Please design the inner half of a bolted joint. A steel bracket for a mower's tail wheel sits outside a 3 mm plastic tub wall; your part sits inside and takes its screws.

Datum is the height of the bracket's pivot, on the centre line. Four M5 × 12 screws, with a patch that locks and seals their threads, come through at 12 mm below and 41 mm above it, 8.5 mm to either side. They pass 2.5 mm of bracket, the wall, and a rubber gasket squeezed to 0.8 mm. When the mower rears, the wheel pushes up with 120 N, 193 mm out from the wall.

Inside, a circuit board's edge stands 7.8 mm from the wall. The screws are driven from outside, with nobody holding anything within. The tub is dry but can sweat. 1,000 a year.

Rearing puts 120 × 0.193 = 23 N m on the joint. With the screw rows 53 mm apart, the lower pair pulls with about 440 N. Four nuts would press that into small spots of plastic and would each need holding. One plate with tapped holes spreads it over 68 × 40 mm.

By itself, a loose plate would drop before the first screws catch, so it goes in on two M5 × 30 studs. Before the board is fitted, they are turned into diagonally opposite holes, take the gasket and pass out through the wall. About 17 mm stand out past the bracket, and by these the plate is held from outside. Once the other two holes have their screws, the studs are swapped for the last two, one at a time.

Thickness comes from the screws and the board. Of the 12 mm, 5.7 are left for thread, more than one diameter, so 6 mm of S235 uses them fully and no tip sticks out. Gasket and plate take 6.8 of the 7.8 mm to the board.

The outline is laser cut with 3 mm corners, the holes are tapped in a jig, and zinc plating protects it from condensation.

The model, in CadQuery:

```python
"""Backing plate, lying flat: x runs up the wall from the pivot's height, y across from the centre line, z from the plate's inner face towards the wall."""

import cadquery as cq

SIDES = (-1, 1)
BRACKET = (45, 2.5, -19, 50)  # width, sheet, from and to above the pivot
BRACKET_SCREWS = [(z, s * 8.5) for z in (-12, 41) for s in SIDES]
BACKING_SHEET = 6


def make_backing_plate():
    x0, x1 = BRACKET[2] + 1, BRACKET[3]
    return (
        cq.Workplane("XY")
        .center((x0 + x1) / 2, 0)
        .rect(x1 - x0, 40)
        .extrude(BACKING_SHEET)
        .edges("|Z")
        .fillet(3)
        .cut(cq.Workplane("XY").pushPoints(BRACKET_SCREWS).circle(5 / 2).extrude(BACKING_SHEET))
    )


result = make_backing_plate()
```
